- Ties together the upper ends of the two blade bolts on a folding propeller.
- Datum: the part's underside, on the rotor's axis. x runs toward a blade bolt.
- Blade bolts: 8 mm shoulders at x = ±38. Each shoulder ends 4.3 mm above the underside, under a 14 mm head.
- It sits on a 42 mm round boss, held by four M4 screws at (±9, ±12).
- Below it, a 24 mm washer and a spring washer press up round each bolt.
- Load: 2.1 kN outward at each bolt, at 4,000 rpm. The bolts must not rock.
- Outdoors, in spray.
- Volume: 2,000 a year.

The two pulls are equal and opposite, so this is a flat tie. I laser-cut it from 4 mm 5052 sheet, which lies under the bolt heads with 0.3 mm to spare. The heads then cannot clamp the blades.

The bolt holes are drilled in a jig and reamed to 8.03 mm, because a laser-cut edge is too rough and loose to steady a shoulder. Bearing pressure is 2,100 / (8 × 4) = 66 MPa.

Round eyes, 38 mm across, cover the washers. The waist between them narrows to 32 mm. The weakest section runs through two screw holes: (32 - 2 × 4.5) × 4 = 92 mm², or 23 MPa. Large radii blend the eyes into the waist. The plate is tumbled and anodised, with the reamed holes masked.

CAD program (build123d, mm):

```python
"""Holder plate. A tie between the two blade bolts, which fit its reamed holes."""

from collections import namedtuple
from build123d import *

Bore = namedtuple("Bore", "at along d depth thread", defaults=[0])  # thread: the tapped depth
PITCH = {3: 0.5, 4: 0.7, 5: 0.8, 6: 1.0, 10: 1.0}  # M10 is fine
CLEAR = {3: 3.4, 4: 4.5, 5: 5.5}
UP, DOWN = (0, 0, 1), (0, 0, -1)
SIDES = (1, -1)
PIVOT_X = 38
PIVOT_D = 8
BLADE_BORE = PIVOT_D + 0.03
TOP_PLATE_T = 4
HOLDER_SCREWS = (9, 12)
TOP_PLATE_EYE, TOP_PLATE_WAIST = 38, 32


def rod(at, along, d, length, d_end=None):
    plane = Plane(at, z_dir=along)
    return Solid.make_cone(d / 2, d_end / 2, length, plane) if d_end else Solid.make_cylinder(d / 2, length, plane)


def bored(holes):
    """What drills and taps take out."""
    cuts = [rod(h.at, h.along, h.d - PITCH[h.d] if h.thread else h.d, h.depth) for h in holes if h.thread < h.depth]
    return cuts + [rod(h.at, h.along, h.d, h.thread) for h in holes if h.thread]


def four(u, v):
    return [(u, v), (-u, v), (-u, -v), (u, -v)]


TOP_PLATE_HOLES = [Bore((side * PIVOT_X, 0, TOP_PLATE_T), DOWN, BLADE_BORE, TOP_PLATE_T) for side in SIDES]
TOP_PLATE_SCREWS = [Bore((x, y, TOP_PLATE_T), DOWN, CLEAR[4], TOP_PLATE_T) for x, y in four(*HOLDER_SCREWS)]


def top_plate_outline():
    with BuildSketch() as sketch:
        Rectangle(2 * PIVOT_X, TOP_PLATE_WAIST)
        with Locations(*[(side * PIVOT_X, 0) for side in SIDES]):
            Circle(TOP_PLATE_EYE / 2)
        fillet([v for v in sketch.vertices() if abs(v.X) < PIVOT_X], TOP_PLATE_EYE / 2)
    return sketch.face()


with BuildPart() as part:
    extrude(top_plate_outline(), TOP_PLATE_T, dir=UP)
    add(bored(TOP_PLATE_HOLES + TOP_PLATE_SCREWS), mode=Mode.SUBTRACT)

result = part.part
```
